Background: a small servo rotor has two rows of ten magnets, and each row has its own carrier on the shaft. The rows are turned 3° apart.

The carrier must
- seat ten arc magnets, 25 mm long, on a radius of 11.5 mm, with 1.1 mm between neighbours and edges 1.5 mm high;
- space them evenly while their glue cures;
- lead their flux from pole to pole, at about 0.95 T in the air gap, 14.75 mm from the axis;
- sit on a ground shaft seat of 16.025 mm js6 and pass on 1.9 N m, half of the motor's peak, without slip;
- run at up to 5000 rpm, warm.

Quantity: 100,000 a year, all alike.

The section is constant along the axis and the part has to be magnetic iron, so it is pressed from soft iron powder and sintered. Ten ribs, 1 mm wide and 0.5 high, come from the die at no extra cost. They space the magnets with 0.05 mm to spare each side and stay well below the magnets' edges.

The body is a solid ring, 23 mm outside and 16 inside. Half a pole's flux spreads over about 4.6 mm of gap and returns through 3.5 mm of iron, at 0.95 × 4.6 / 3.5 = 1.25 T, and the steel shaft shares it.

Sintering alone does not hold a press fit, so the bore is reamed to H6. The smallest interference, about 0.008 mm, gives some 17 MPa. With a friction of 0.1 that carries well over 10 N m against the 1.9 needed. A 0.5 mm countersink at one end starts the core on the shaft. The 3° are set in assembly, so both rows use one part.

The model, in CadQuery:

```python
"""Rotor core. Carries one row of magnets between its ribs."""

import cadquery as cq

LEAD = 0.5  # lead-in chamfers
STACK_L = 50
POLES = 10
ROW_L = STACK_L / 2
CORE_D = 23
RIB_W = 1
RIB_H = 0.5
CORE_SEAT = 16


ribs = (
    cq.Workplane("XY")
    .polarArray(CORE_D / 2, 180 / POLES, 360, POLES)
    .rect(2 * RIB_H, RIB_W)
    .extrude(ROW_L)
)

core = (
    cq.Workplane("XY")
    .circle(CORE_D / 2)
    .extrude(ROW_L)
    .union(ribs)
    .intersect(cq.Workplane("XY").circle(CORE_D / 2 + RIB_H).extrude(ROW_L))
)

result = (
    core.faces(">Z")
    .workplane(origin=(0, 0, ROW_L))
    .cskHole(CORE_SEAT, CORE_SEAT + 2 * LEAD, 90)
)
```
